- The fixed outer gear of three planetary stages in a cable cutter; each stage's planets roll inside it.
- Planets: three per stage, 22 teeth, module 0.7, 20°, 7.8 mm wide, on a 13.65 mm radius round a 17-tooth sun.
- From the case floor, the planets lie at 0.7 to 8.5, 13.3 to 21.1 and 25.9 to 33.7 mm.
- Carriers 37.5 mm across and washers 41 mm across must pass through.
- Seat: an aluminium case with a 50 mm bore, open at one end. The gear must neither turn nor creep in it.
- Worst load, when the overload clutch slips: 101 N m in all, 80 N m of it from the last stage. Greased.
- Yearly need: 3,000.

All three stages share the same tooth form, so one ring can serve them. A single broaching pass cuts 61 teeth right through, and the stages line up without further parts. At 34 mm long it covers the last planets with 0.3 mm to spare.

The last stage loads each planet's mesh with 80 / (3 × 0.02135) = 1,250 N. Steel is needed for that, and 42CrMo4 bar at 30 HRC can be broached as it comes, with no later hardening to distort a thin ring. The 41.5 mm bore lets carriers and washers through, and about 2.8 mm of wall stands behind the teeth.

Outside, the ring is knurled and 0.06 mm larger than the case's bore. Holding 101 N m takes 4 kN round the seat, or 0.8 N/mm² over its area. A 0.5 mm chamfer on one end leads it in.

The model, in FreeCAD:

```python
"""Ring gear. One ring for all three stages; its outside is knurled and pressed into the case.

The chamfered end, at z = 34, goes in first and lies on the case floor; z = 0 is toward the case's open end.
"""

import FreeCAD as App
import Part
from FreeCAD import Vector
from math import acos, cos, degrees, pi, radians, sin, tan

PRESSURE, BACKLASH = 20, 0.05
MODULE = 0.7
SUN_TEETH = 17
PLANET_TEETH = 22
RING_TEETH = SUN_TEETH + 2 * PLANET_TEETH
LEAD = 0.5  # chamfer on the end that is pressed in first
RING_D, RING_L, RING_GRIP, RING_BORE = 50, 34, 0.06, 41.5


def polar(r, angle):
    return Vector(r * cos(radians(angle)), r * sin(radians(angle)), 0)


def teeth(count, module, backlash=BACKLASH, addendum=1):
    """An involute gear's outline, with a tooth on +x."""
    pitch = module * count / 2
    base, root, tip = pitch * cos(radians(PRESSURE)), pitch - 1.25 * module, pitch + module * addendum
    involute = lambda r: tan(acos(base / r)) - acos(base / r)
    half = lambda r: degrees((pi / 2 - backlash / module) / count + involute(pitch) - involute(r))
    step = 360 / count
    outline = []
    last = polar(root, half(root) - step)
    for k in range(count):
        up, down = ([polar(r, k * step + side * half(r)) for r in (root, (root + tip) / 2, tip)] for side in (-1, 1))
        outline += [
            Part.LineSegment(last, up[0]).toShape(),
            Part.Arc(up[0], up[1], up[2]).toShape(),
            Part.LineSegment(up[2], down[2]).toShape(),
            Part.Arc(down[2], down[1], down[0]).toShape(),
        ]
        last = down[0]
    return Part.Wire(outline)


ring_gaps = Part.Face(teeth(RING_TEETH, MODULE, backlash=-BACKLASH, addendum=1.25)).extrude(Vector(0, 0, RING_L))
ring_gaps.rotate(Vector(0, 0, 0), Vector(0, 0, 1), 180 / RING_TEETH)

ring = Part.makeCylinder((RING_D + RING_GRIP) / 2, RING_L)
ring = ring.makeChamfer(LEAD, [e for e in ring.Edges if e.BoundBox.ZMin > RING_L - LEAD])
ring = ring.cut(Part.makeCylinder(RING_BORE / 2, RING_L))
ring = ring.cut(ring_gaps).removeSplitter()

result = ring
Part.show(result)
```
